- One of a pair that joins a prosthetic forearm's plastic shell to the elbow's shaft.
- Datum: the elbow's axis; all holes lie on one line along the forearm.
- Driver plate behind the bar: two M2.5 threads, 7.5 mm either side of the axis.
- A pivot cap sits flat on the bar's outer face, held by an M3 screw through the axis. Its pocket is 25 mm across, and its channel toward the forearm 10.4 mm wide.
- Shell: three 3 mm rivets, at 28, 51 and 74 mm. Inside the shell, room 10.4 mm wide and 2.5 mm deep is kept for the bar.
- Load: 2.65 N m in the bar's own plane when the elbow's clutch slips.
- Sweat and skin nearby; 400 a year.

The load bends the bar on edge, so a flat strip is the right section and laser-cut sheet the quickest way to it. Stainless 304 stands the sweat.

The cap's channel allows 10.4 mm, so I take a width of 10 mm, and 2 mm thickness fits the shell's bed. The weakest section is at the driver screw, where the countersink cuts in. There 2,650 N·mm × 5 / 157 mm⁴ gives 85 MPa, well below yield.

The two driver screws are countersunk, because the cap must lie flat over them. The end inside the cap is round and reaches 12 mm from the axis, within the 25 mm pocket.

Along the rivets the bending moment passes into the shell, so the bar tapers from 10 to 7 mm at the last one. Two slots of 15 × 3 mm lie between the rivets. The bar is symmetrical about its length, so the same part fits both sides.

The part in build123d (millimetres):

```python
"""Side bar."""

import math
from build123d import *

DRIVER_SCREW_R = 7.5
BAR_T = 2
BAR_W = 10
BAR_TIP = 7
BAR_SLOT = (15, 3)
RIVETS = [-28 - 23 * k for k in range(3)]
RIVET_D = 3
SUNK = {2: 4.4, 2.5: 5.5, 3: 6.3}  # ISO 7046, to the sharp edge of the cone
CLEAR = {2: 2.2, 2.5: 2.7, 3: 3.2}


def outline(points):
    """A closed face through (u, v) corners; a third number makes the way to that corner an arc of that radius."""
    with BuildSketch() as sketch:
        with BuildLine():
            for a, b in zip(points, [*points[1:], points[0]]):
                RadiusArc(a[:2], b[:2], b[2]) if len(b) > 2 else Line(a[:2], b[:2])
        make_face()
    return sketch.sketch


def half_section(outside, inside=None):
    """What a turned piece revolves: its outside and its bore as (r, z), both from the top down."""
    inside = inside or [(0, outside[0][1]), (0, outside[-1][1])]
    return Plane.XZ * outline([*outside, *inside[::-1]])


def chain(*discs):
    """Discs (u, v, radius), each joined to the next by their common tangents."""
    with BuildSketch() as sketch:
        for (u, v, r), (u2, v2, r2) in zip(discs, discs[1:]):
            a, b = Vector(u, v), Vector(u2, v2)
            way, turn = (b - a).normalized(), math.degrees(math.acos((r - r2) / (b - a).length))
            left, right = way.rotate(Axis.Z, turn), way.rotate(Axis.Z, -turn)
            with BuildLine():
                ThreePointArc(a + left * r, a - way * r, a + right * r)
                Line(a + right * r, b + right * r2)
                ThreePointArc(b + right * r2, b + way * r2, b + left * r2)
                Line(b + left * r2, a + left * r)
            make_face()
    return sketch.sketch


def sunk_hole(d, depth, above=1.0):
    """What a countersunk screw needs, from its seat at z = 0 down."""
    cone = SUNK[d] / 2
    return Solid.revolve(half_section([(cone, above), (cone, 0), (CLEAR[d] / 2, CLEAR[d] / 2 - cone), (CLEAR[d] / 2, -depth)]).face(), 360, Axis.Z)


with BuildPart() as bar:
    with BuildSketch():
        add(chain((DRIVER_SCREW_R - 0.5, 0, BAR_W / 2), (RIVETS[0], 0, BAR_W / 2), (RIVETS[-1], 0, BAR_TIP / 2)))
        Circle(CLEAR[3] / 2, mode=Mode.SUBTRACT)
        with Locations(*[(x, 0) for x in RIVETS]):
            Circle(RIVET_D / 2 + 0.05, mode=Mode.SUBTRACT)
        with Locations(*[((a + b) / 2, 0) for a, b in zip(RIVETS, RIVETS[1:])]):
            SlotOverall(*BAR_SLOT, mode=Mode.SUBTRACT)
    extrude(amount=BAR_T)
    with Locations((0, 0, BAR_T)), PolarLocations(DRIVER_SCREW_R, 2):
        add(sunk_hole(2.5, BAR_T), mode=Mode.SUBTRACT)

result = bar.part
```
